Left half of a toy robot's neck, 120,000 a year. Origin on the head's tilt axis: x back, y up, z left from the seam. The head's lug, radius 10.5, z ±10, tilts from 8° to 48° up. The right half's 7.5 mm tube passes through it to z 9.9, with a 5.6 mm cup for a 2.6 mm tapping screw. The neck turns about a vertical axis at x −2.5, in a 29.0 mm bore, on a ring whose top is at y −25.7. A drive hub turns it with up to 0.15 N·m: flange 25 mm across, 18.6 over flats facing fore and aft, y −32.7 to −31.4, above an 18 mm body. A switch plunger (y −37.75), tip 12.9 behind the turn axis, needs 0.8 to 2.1 mm of push at mid-turn. Stop ribs stand 11 to 17 mm either side of that axis, 6 ahead of it, y −36.4 to −34.8; meet them just past 90°. Face wires pass inside, ahead of the flange.

Splitting the neck left and right lets it close round both the lug and the hub's flange, with one screw along the tilt axis. ABS shells of 1.6 mm do this, injection moulded.

The upper part is half a barrel of about 16 mm radius. A 5.5 mm boss at z 9.1 takes the screw, and crossed ribs at z 10 bear on the lug. The barrel's window ends at the two tilt limits, so its edges are the stops.

Below, a stem of 28.6 mm turns in the bore with 0.4 mm of play. A groove holds the flange, and keys lie along its flats: 0.15 N·m over a flat's length of 16.7 mm is about 9 N.

Half a cam hangs from the stem's rear. Its ramp reaches 14.25 mm from the turn axis and presses the plunger by 1.35 mm. Higher up its flank stands square, 5 mm from the middle, and meets a rib at about 94°. A notch in front passes the wires.

The part in FreeCAD (millimetres):

```python
"""Left neck half."""

import math
import FreeCAD as App
import Part
from FreeCAD import Vector


def lean(degrees):
    return math.tan(math.radians(degrees))


def polar(r, degrees, at=(0, 0)):
    return (at[0] + r * math.cos(math.radians(degrees)), at[1] + r * math.sin(math.radians(degrees)))


def rect(x0, y0, x1, y1):
    return [(x0, y0), (x1, y0), (x1, y1), (x0, y1)]


WALL = 1.6
TAPER = 0.7  # ribs, bosses, pins and bores
SHUT_OFF = 3  # edges of windows, notches and open ends, where cavity and core shut on each other
RIB = 1.2
TILT_Y, TILT_Z = 2.5, 320
TILT_RANGE = (8, 48)
BARREL_R, BARREL_HALF = 16, 23
NECK_R, NECK_FOOT, NECK_STEP = 16, -25.5, 3.5  # the collar under the barrel, and the step in its rear half
LUG_HALF, LUG_R = 10, 10.5
SCREW_D = 2.6
CUP = 0.8
HUB_D = 18
HUB_FLANGE = 25
HUB_FLATS = 18.6
HUB_LIP = 1.3
NECK_FLANGE = 288.6
NECK_JOURNAL = 14.3
NECK_UNDER = -34.3
CAM_FOOT, CAM_HALF = 281.1, 5  # the neck's cam works the home switch and meets the stops
CAM_STEP, CAM_REACH = 283.6, 13.3  # above the switch's plunger its flanks stand square, this far out


def strip(a, b, wide):
    """The outline of a bar from a to b."""
    a, b = Vector(*a), Vector(*b)
    n = (b - a).normalize().cross(Vector(0, 0, wide / 2))
    return [(p.x, p.y) for p in (a + n, b + n, b - n, a - n)]


def shrunk(outline, by):
    """The outline with all its edges moved inward."""
    p = [Vector(*q) for q in outline]
    edges = list(zip(p, p[1:] + p[:1]))
    hand = math.copysign(1, sum(a.cross(b).z for a, b in edges))
    n = [Vector(0, 0, hand).cross((b - a).normalize()) for a, b in edges]
    moved = [q + (a + b) * (by / (1 + a.dot(b))) for q, a, b in zip(p, n[-1:] + n[:-1], n)]
    return [(q.x, q.y) for q in moved]


def polygon(points):
    return Part.makePolygon(points + points[:1])


def contour(outline, z):
    """The outline at height z."""
    return polygon([Vector(x, y, z) for x, y in outline])


def slab(outline, z0, z1, draft=TAPER):
    """A drafted extrusion: the outline holds at z0 and narrows toward z1."""
    return Part.makeLoft([contour(outline, z0), contour(shrunk(outline, (z1 - z0) * lean(draft)), z1)], True, True)


def rib(a, b, z0, z1, thick=RIB):
    """A rib from a to b whose tip is at z0; it thickens toward its root at z1."""
    return slab(strip(a, b, thick), z0, z1, -TAPER)


def notch(outline, z0, z1):
    """A slab that cuts an opening: its sides lean as shut-offs, and at z1 it is as wide as a plain one."""
    return slab(shrunk(outline, (z1 - z0) * (lean(TAPER) - lean(SHUT_OFF))), z0, z1, SHUT_OFF)


def leaning(tool, outline):
    """A core that comes out through a wall ends on a shut-off's slope, at that outline."""
    return tool.common(slab(outline, 0, 30, SHUT_OFF))


def post(d, z0, z1, draft=TAPER):
    """A round boss, pin or hole: d holds at z0 and narrows toward z1."""
    high, base = z1 - z0, Vector(0, 0, z0)
    if draft:
        shape = Part.makeCone(d / 2, d / 2 - high * lean(draft), high, base)
    else:
        shape = Part.makeCylinder(d / 2, high, base)
    # the seam lies inside a rib of the pivot
    shape.rotate(Vector(0, 0, 0), Vector(0, 0, 1), math.degrees(math.atan2(0.6, 0.8)))
    return shape


def rod(y0, y1, d):
    """A rod on the neck's axis, from y0 down to y1."""
    return Part.makeCylinder(d / 2, y0 - y1, Vector(-TILT_Y, y0, 0), Vector(0, -1, 0))


def spun(profile):
    """A profile of (radius, height) revolved about Z; its ends are closed to the axis."""
    points = [(0, profile[0][1]), *profile, (0, profile[-1][1])]
    face = Part.Face(polygon([Vector(0.8 * r, 0.6 * r, z) for r, z in points]))
    return face.revolve(Vector(0, 0, 0), Vector(0, 0, 1), 360)


def lying(profile):
    """Half of a body of revolution whose axis lies in the parting plane, along Y. Its ends are slight cones, for draft."""
    way = lean(4)
    points = [(0, profile[0][1] + way * profile[0][0]), *profile, (0, profile[-1][1] - way * profile[-1][0])]
    face = Part.Face(polygon([Vector(r, y, 0) for r, y in points]))
    return face.revolve(Vector(0, 0, 0), Vector(0, -1, 0), 180).translated(Vector(-TILT_Y, 0, 0))


def pivot_meet(half):
    """A pivot's tube runs right through both walls of the part that it carries."""
    return half - CUP - 0.1


def pivot(half):
    """A friction pivot round a part of that half width, with a ribbed shoulder."""
    boss = post(2 * SCREW_D + 0.3, pivot_meet(half), 48, -TAPER)
    return [boss] + [rib(polar(5.8, a), polar(-5.8, a), half, 48) for a in (45, 135)]


def neck_skin(wall=0):
    r, half = BARREL_R - wall, BARREL_HALF - wall
    barrel = spun([(r + 0.3, 0), (r - 0.2, half - 2.2 + wall / 2), (r - 1, half - 0.9 + wall / 3), (r - 2.6, half)])
    foot = NECK_FOOT + (wall + NECK_STEP if wall else 0)
    return barrel.fuse(lying([(NECK_R - 0.6 - wall, -3), (NECK_R - 0.6 - wall, foot)]))


axis, flange = (-TILT_Y, 0), NECK_FLANGE - TILT_Z

stem = lying([(NECK_JOURNAL, NECK_FOOT + 1), (NECK_JOURNAL, NECK_UNDER + 0.5),
              (NECK_JOURNAL - 0.5, NECK_UNDER), (NECK_JOURNAL - 2, NECK_UNDER - 0.1)])
room = lying([(NECK_JOURNAL - 1.45, NECK_FOOT + NECK_STEP + 3), (NECK_JOURNAL - 1.5, flange - HUB_LIP + 0.4)])
keep = pivot(LUG_HALF) + [rib((-12, flange + 0.75), (8, flange + 0.75), 9, 20)]
keep.append(post(7, LUG_HALF, 40, -TAPER))
for k in (1, -1):  # keys for the hub's flats
    keep.append(slab(rect(axis[0] + k * (HUB_FLATS / 2 - 0.2), flange - 3, axis[0] + k * 15, flange), 0, 20, -TAPER))
part = neck_skin().fuse(stem).cut(neck_skin(WALL).fuse(room).cut(keep))

for foot, corner in ((CAM_FOOT, 11.8), (CAM_STEP, CAM_REACH)):  # the ramp for the switch, and the flank for the stop
    cam = [Vector(axis[0] + r, NECK_UNDER + 0.3, h)
           for r, h in ((10.3, 0), (NECK_JOURNAL - 0.05, 0), (NECK_JOURNAL - 0.15, 1.2), (corner, CAM_HALF), (10.2, CAM_HALF))]
    cam = Part.Face(polygon(cam)).extrude(Vector(0, -6, 0))
    part = part.fuse(cam.common(slab(rect(0, foot - TILT_Z, 20, 0), 0, 9, 1)))

meet = pivot_meet(LUG_HALF)
part = part.cut(post(0.8 * SCREW_D + 0.04, meet - 1, meet + BARREL_HALF - LUG_HALF - 1))

step = slab(rect(axis[0], NECK_FOOT - 0.5, 20, NECK_FOOT + NECK_STEP), 0, 20, -TAPER)
part = part.cut(step.cut(rod(-10, -40, 2 * NECK_JOURNAL)))

reach, raised_to = LUG_R + 0.16, 179 - TILT_RANGE[1]  # the window's two edges stop the lug
sweep = [(0, 0), (0, -reach), (-24, -reach), polar(27, 150),
         polar(24, raised_to, polar(reach, raised_to - 90)), polar(reach, raised_to - 90)]
part = part.cut(notch(sweep, 0, LUG_HALF + 0.6).cut(post(14, -20, 20, 0)))
part = part.cut(leaning(rod(flange - 0.2, flange - 6, HUB_D + 0.2), rect(-20, flange - 5, 20, 0)))
part = part.cut(slab(rect(axis[0] - 12.7, flange - 5, axis[0] - 8, flange + 0.5), 0, 2.1, 0))

groove = slab(rect(axis[0] - HUB_FLATS / 2 - 0.09, flange - HUB_LIP - 0.17,
                   axis[0] + HUB_FLATS / 2 + 0.09, flange + 0.17), 0, 14)
part = part.cut(groove.common(rod(flange + 1, flange - 3, HUB_FLANGE + 0.2)))

result = part.removeSplitter()
Part.show(result)
```
